A slanted steel wing gathers concrete beyond the end of a screed's head and must be removable for repair. Measured inward from the end of the head's front wall and up from its lower edge, bolt holes for M10 lie at (16, 135), (58, 135) and (58, 77) mm. The wall is flat up to 151 mm, and a rib begins 83 mm in. The 4 mm wing is welded on 31 mm in, with its top at 114 mm; its lower brace meets the mounting 12 mm below the wall's edge and ends 75 mm in. Concrete pulls the wing forward with 0.35 kN, 90 mm outboard of its root. 150 yearly.

The mounting is a plate that spreads the wing's pull to three bolts and gives its welds a base. It bends most at the two inner bolts, 27 mm further in than the wing's root. Without help from the outer bolt, the moment there is 0.35 kN x 117 mm = 41 N·m. Across 150 mm of 5 mm plate, less two 11 mm holes, the section modulus is 533 mm³, so the stress is 77 MPa and S235 is enough.

The main area is 78 x 150 mm. It covers all three holes, stops at the bend at the top and leaves 7 mm to the rib for the weld bead and the coating. A leg 37 mm wide continues 20 mm below the wall, because the lower brace needs something to be welded to there. Holes of 11 mm allow for welding distortion. The flat outline is laser-cut, with 5 mm corner radii, and powder coated after welding. A bent wing is then changed by undoing three bolts.

CAD program (build123d, mm):

```python
"""Wing base.

The origin is on the plate's front face, 31 mm inward from the end of the head's front wall and 114 mm above the wall's lower edge.
x points forward, y inward and z up. The constants give y from the middle of the machine and z from the floor.
"""

from build123d import *

FORE = (1, 0, 0)
LEFT = (0, 1, 0)
CLEAR = {3: 3.4, 4: 4.5, 5: 5.5, 6: 6.6, 8: 9, 10: 11, 12: 13.5, 16: 17.5, 20: 22}
HEAD_Z = 608
HEAD_WALL = 160
HEAD_RIGHT = -1226
END_RIB_Y = -1138
WING_ROOT_Y = -1195
WING_TOP = 562
WING_BASE_T = 5
WING_BOLTS = [(-1210, 583), (-1168, 583), (-1168, 525)]
WING_RIB_Z = 436


def outline(corners, plane=Plane.XY):
    """A face through corners (u, v) or (u, v, radius)."""
    with BuildSketch(plane) as sketch:
        Polygon(*[corner[:2] for corner in corners], align=None)
        for u, v, *radius in corners:
            if any(radius):
                fillet(sketch.vertices().sort_by_distance((u, v, 0))[0], radius[0])
    return sketch.sketch


def rectangle(us, vs, radius=0):
    return [(us[0], vs[0], radius), (us[1], vs[0], radius), (us[1], vs[1], radius), (us[0], vs[1], radius)]


def facing(y=0, z=0, x=0):
    """A plane for a front view (y, z) in machine coordinates, with the piece's origin at y, z."""
    return Plane((x, -y, -z), LEFT, FORE)


def plate(corners, thickness, plane=Plane.XY, mode=Mode.ADD):
    extrude(outline(corners, plane), thickness, dir=plane.z_dir, mode=mode)


def bosses(d, centres, span, plane=Plane.XY, mode=Mode.ADD):
    with BuildSketch(plane.offset(span[0])) as sketch:
        with Locations(*centres):
            Circle(d / 2)
    extrude(sketch.sketch, span[1] - span[0], dir=plane.z_dir, mode=mode)


def holes(d, centres, span, plane=Plane.XY):
    bosses(d, centres, span, plane, Mode.SUBTRACT)


front = facing(WING_ROOT_Y, WING_TOP, -WING_BASE_T)
with BuildPart() as base:
    plate(rectangle((HEAD_RIGHT - 2, END_RIB_Y - 12), (HEAD_Z - HEAD_WALL, HEAD_Z - 10), 5), WING_BASE_T, front)
    plate(rectangle((WING_ROOT_Y + 8, END_RIB_Y - 12), (WING_RIB_Z - 8, WING_TOP), 5), WING_BASE_T, front)
    holes(CLEAR[10], WING_BOLTS, (0, WING_BASE_T), front)

result = base.part
```
